When a chuck's drive is withdrawn for a jaw change, something must still hold each jaw. That is this part's job, even if the lathe is started by mistake: 22 kN along the jaw.

Depths are from the chuck's face. The part slides front to back in a 15 mm bore, 98 mm from the chuck axis. The jaw's underside is at 24 mm, with grooves 2.86 mm wide and 2.7 mm deep, 5.66 mm apart, 19.5° off square to the jaw, turned anticlockwise as seen from the face. The cover is at 77 mm; a spring 9 mm across pushes forward from it.

A ring inside has a track on its back, 84 to 88.4 mm from the axis. It lies at 66.1 mm for a jaw change and at 68.6 mm in work, when the jaw must be free. The body has a slot 4.2 mm wide from the bore toward the track. From outside, a 90° point on a line at 47 mm moves inward 2.5 mm and must free the jaw too. Its tip is 1.5 mm across and starts 5.9 mm out from the bore's axis. Yearly: 4,500.

A positive hold is needed, so the lock stands in the jaw's own grooves. Three blades, 2.4 mm thick, share the load: 22 kN / 82 mm² ≈ 270 MPa shear. Their bevelled tips find the grooves.

The lock is 48 mm long and 14.96 mm across. At a jaw change the blades enter 1.9 mm; drawn back 2.5 mm, they clear the jaw by 0.6 mm.

A toe, 4 mm thick, reaches 13 mm toward the chuck axis. It rides on the ring's track, which draws the lock back in work, and the body's slot keeps it from turning, so that the blades stay at 19.5°.

A 90° dimple in the outer side sits 2.6 mm in front of the point's line. As the point moves in, it pulls the dimple level with itself and so draws the lock back, 1 mm for 1 mm.

The form is turned from 20MnCr5, then blades and toe are milled, and the whole is case-hardened for the rubbing faces. The 14.96 mm shank is ground after that, for its running fit.

CAD program (build123d, mm):

```python
"""Jaw lock.

z = 0 is its back end, 70.1 mm behind the chuck's face at a jaw change; z points to the face, x away from the chuck's axis.
RIM_Z, ROOM_Z, RING_Z and LOCK_Z count from the face.
"""

from math import cos, radians
from build123d import *

PLAY = 0.04  # off the shaft of a ground running fit
END_PLAY = 0.1
FLOAT = 0.2  # how far the toe's square part reaches past the bore's wall
RIM_Z = -47  # level of the point that comes in from outside
ROOM_Z = -63
PITCH = 6
SLANT = 19.5
NORMAL_PITCH = PITCH * cos(radians(SLANT))
TRACK_T = 5.5
RING_Z = ROOM_Z - END_PLAY
LOCK_D, LOCK_L, LOCK_LIFT, DIMPLE_D, DIMPLE_PILOT = 15, 48, 2.5, 10, 3
BLADES, BLADE_W, BLADE_H, BLADE_LEAD = 3, 2.4, 2.3, 0.4
TOE_D = 4
TOE_L = 13
HEEL_D = 10
LOCK_Z = RING_Z - TRACK_T + LOCK_LIFT - TOE_D
DIMPLE_Z = RIM_Z + LOCK_LIFT + 0.1 - LOCK_Z
UP = (Align.CENTER, Align.CENTER, Align.MIN)

with BuildPart() as lock:
    Cylinder(HEEL_D / 2, TOE_D, align=UP)
    with Locations((0, 0, TOE_D)):
        Cylinder((LOCK_D - PLAY) / 2, LOCK_L - TOE_D, align=UP)
    with Locations(Pos(Z=TOE_D / 2) * Rot(Y=-90)):  # the toe rides on the drive ring
        Box(TOE_D, TOE_D, LOCK_D / 2 + FLOAT, align=UP)
        Cylinder(TOE_D / 2, TOE_L, align=UP)
    with BuildSketch(Plane.XZ.rotated((0, 0, SLANT))):  # bevelled blades that stand in the tooth gaps
        with Locations((0, LOCK_L)), GridLocations(NORMAL_PITCH, 0, BLADES + 1, 1):
            Rectangle(NORMAL_PITCH - BLADE_W, 2 * BLADE_H)
            RegularPolygon((NORMAL_PITCH - BLADE_W) / 2 + BLADE_LEAD, 4)
    extrude(amount=LOCK_D, both=True, mode=Mode.SUBTRACT)
    with Locations(Pos(LOCK_D / 2, 0, DIMPLE_Z) * Rot(Y=90)):  # the point from outside draws the lock back by this
        CounterSinkHole(DIMPLE_PILOT / 2, DIMPLE_D / 2, counter_sink_angle=90)

result = lock.part
```
